Every unused breaker space in our panelboard must be shut off from live copper, and opened by hand without baring the space next to it. There are 42 spaces, so 168,000 shields a year.

Take x outward from the panel's centre line, y from the middle of the space and z = 0 at the top of the insulating fins (mm). The fins stand at y = ±12.5, leave a trough 22.6 wide at its foot and 23.3 at the top, and reach x = 37; their outer top corners are cut off, 7 across by 10.5 down. A fixed guard fills the centre to x = 6.6 and overhangs to x = 8, its underside at z = 2. A key on it, 1.4 wide, reaches down to z = 0 at y = 0, out to x = 7.8.

On the outside a breaker seat's edge stands at x = 40, from z = -26 down to -28.5. In every third space, ties 1.9 thick cross under the seat level at y = ±9.6. Below the seat's edge live copper starts at z = -33. The stack's height scatters by 0.5. Indoors, 40 °C.

One space has to open alone and without tools, so each shield is a separate snap-on moulding in flame-retardant polycarbonate, 1.8 mm thick. At 168,000 a year a mould is the obvious choice.

The roof rests on two fins with its inner edge under the guard. It is 24.7 mm wide, 0.3 less than the pitch, so neighbours don't bind. A notch round the guard's key keeps it in its place along the row.

A skirt runs down outside the fins to the seat's edge, where a square barb reaches 1.2 mm under it. The barb has 0.6 mm of room below the edge, since the height scatters by 0.5, and its tip stays 1.1 mm above live copper. Under the seat level the skirt narrows to 14 mm, between the ties.

To release it, the skirt is pressed in. Its sides lean in by 4° for the mould, so it is 21.9 mm wide just above the seat and passes between the fins. At the roof's outer end the shield is down to 18.3 mm, which leaves gaps of about 2.5 mm beside the fins: they keep out a finger, but not a wire or a thin screwdriver. The roof must also slide 1.3 mm out from under the guard before it can lift, so the skirt bends by 1.2 + 1.3 = 2.5 mm. Taking only its straight 18 mm as the spring, the strain is 1.5 x 1.8 x 2.5 / 18² = 2.1%, just within the 2.4% or so that polycarbonate bears repeatedly. The slope above the skirt bends too, which lowers it.

CAD program (build123d, mm):

```python
"""Connector shield. Shuts one unused space down to its seat. Its roof lies on the fins, at z = 0, and under the touch guard's edge;
its skirt lies against the bus cover's edge and snaps under it, and is pressed in to take the shield out for a breaker."""

import math
from build123d import *

RIB_DRAFT = 0.5
SHUT_DRAFT = 4  # at open ends, where a mould's halves shut on each other
WALL = 2.5
WALL_R = 1.2
RIB_R = 0.6
POLE = 25
MODULE = 3 * POLE
SEAT_Z = 41
FIN_X = 37
FIN_Z = 67
FIN_CORNER = (7, 12)  # the cut runs on to 1 mm beyond the fin's end, 12 down; at the end itself it is 10.5 down
GUARD_W = 16
GUARD_RIB_X = (5.2, 6.6)
GUARD_PLAY = 0.2
SHIELD_W, SHIELD_T, SHIELD_GAP = 22.4, 1.8, 1.2
SHIELD_BARB, SHIELD_BARB_W, SHIELD_BARB_H = 1.2, 14, 2.8  # it still catches by 0.5 when shield and guard have taken up their play
SHIELD_ROOM = 0.6  # between barb and bus cover: the stack under the shield scatters by 0.5


def outline(*corners):
    """A polygon that faces +z. A corner is (x, y), or (x, y, radius) if it is rounded."""
    points = [corner[:2] for corner in corners]
    area = sum(a[0] * b[1] - b[0] * a[1] for a, b in zip(points, points[1:] + points[:1]))
    with BuildSketch() as sketch:
        Polygon(*(points if area > 0 else points[::-1]), align=None)
        for x, y, radius in (corner for corner in corners if len(corner) == 3):
            fillet(sketch.vertices().sort_by_distance((x, y))[0], radius)
    return sketch.sketch


def along_y(section, y0, y1, mode=Mode.ADD):
    """Extrudes a section drawn in x and z."""
    extrude(Plane.XZ.offset(-y0) * section, y1 - y0, dir=(0, 1, 0), mode=mode)


def span(size, middle=0):
    return middle - size / 2, middle + size / 2


def patch(xs, ys, radius=0):
    """A rectangle between two x and two y."""
    with BuildSketch() as sketch:
        with Locations((sum(xs) / 2, sum(ys) / 2)):
            Rectangle(abs(xs[1] - xs[0]), abs(ys[1] - ys[0]))
        if radius:
            fillet(sketch.vertices(), radius)
    return sketch.sketch


def drafted(xs, ys, zs, draft=RIB_DRAFT, radius=0):
    """A block that has its full size at the first z and narrows toward the second; a radius rounds all edges but those at the first."""
    width, length, height = (abs(b - a) for a, b in (xs, ys, zs))
    lean = height * math.tan(math.radians(draft))
    with BuildPart() as block:
        with Locations(Location((sum(xs) / 2, sum(ys) / 2, sum(zs) / 2), (math.copysign(90, zs[1] - zs[0]), 0, 0))):
            Wedge(width, height, length, lean, lean, width - lean, length - lean)
        if radius:
            fillet([edge for edge in block.edges() if abs(edge.center().Z - zs[0]) > height / 4], radius)
    return block.part


def pair(xs):
    """A range of x and its mirror image."""
    return [xs, (-xs[1], -xs[0])]


COVER_INNER = FIN_X + SHIELD_GAP + SHIELD_T
SHIELD_EDGE, SHIELD_CATCH = GUARD_RIB_X[1] + GUARD_PLAY / 2, SEAT_Z - WALL - SHIELD_ROOM - FIN_Z
SHIELD_ROOF = ((SHIELD_EDGE, FIN_X - FIN_CORNER[0]), span(POLE - 0.3))


def shield_face(wall):
    """The corners of a shield's inside, which clears the fins; with a wall, those of its outside."""
    skirt, roof, knee = FIN_X + SHIELD_GAP + wall, FIN_X - FIN_CORNER[0] + 1 + wall / 2, 1 - FIN_CORNER[1] + wall / 4
    return [(SHIELD_EDGE, wall), (roof, wall, WALL_R + wall), (skirt - 0.2, knee, WALL_R + wall), (skirt, SHIELD_CATCH)]


def shield_notches():
    """The skirt narrows to its barb under the seats' level, where the bus cover's ties pass."""
    return [drafted(span(4 * SHIELD_T, COVER_INNER), ys, (SHIELD_CATCH, SEAT_Z + SHIELD_ROOM - FIN_Z), SHUT_DRAFT, RIB_R) for ys in pair((SHIELD_BARB_W / 2, SHIELD_W / 2 + 1.5))]


skirt, barb, tip = FIN_X + SHIELD_GAP, COVER_INNER + SHIELD_BARB, SHIELD_CATCH - SHIELD_BARB_H
with BuildPart() as shield:
    along_y(outline(*shield_face(0), *reversed(shield_face(SHIELD_T))), *span(SHIELD_W))
    add(drafted(span(2 * MODULE), span(SHIELD_W), (SHIELD_CATCH, 2 * SHIELD_T), SHUT_DRAFT), mode=Mode.INTERSECT)
    extrude(patch(*SHIELD_ROOF, RIB_R), SHIELD_T)
    along_y(outline((skirt, SHIELD_CATCH), (barb, SHIELD_CATCH), (barb, SHIELD_CATCH - 0.5), (skirt + SHIELD_T - 0.2, tip), (skirt + 0.1, tip)), *span(SHIELD_BARB_W))
    add(shield_notches(), mode=Mode.SUBTRACT)
    extrude(patch((0, GUARD_W / 2 + GUARD_PLAY), span(GUARD_RIB_X[1] - GUARD_RIB_X[0] + 3 * GUARD_PLAY), RIB_R), SHIELD_T, mode=Mode.SUBTRACT)  # notch for the guard's key

result = shield.part
```
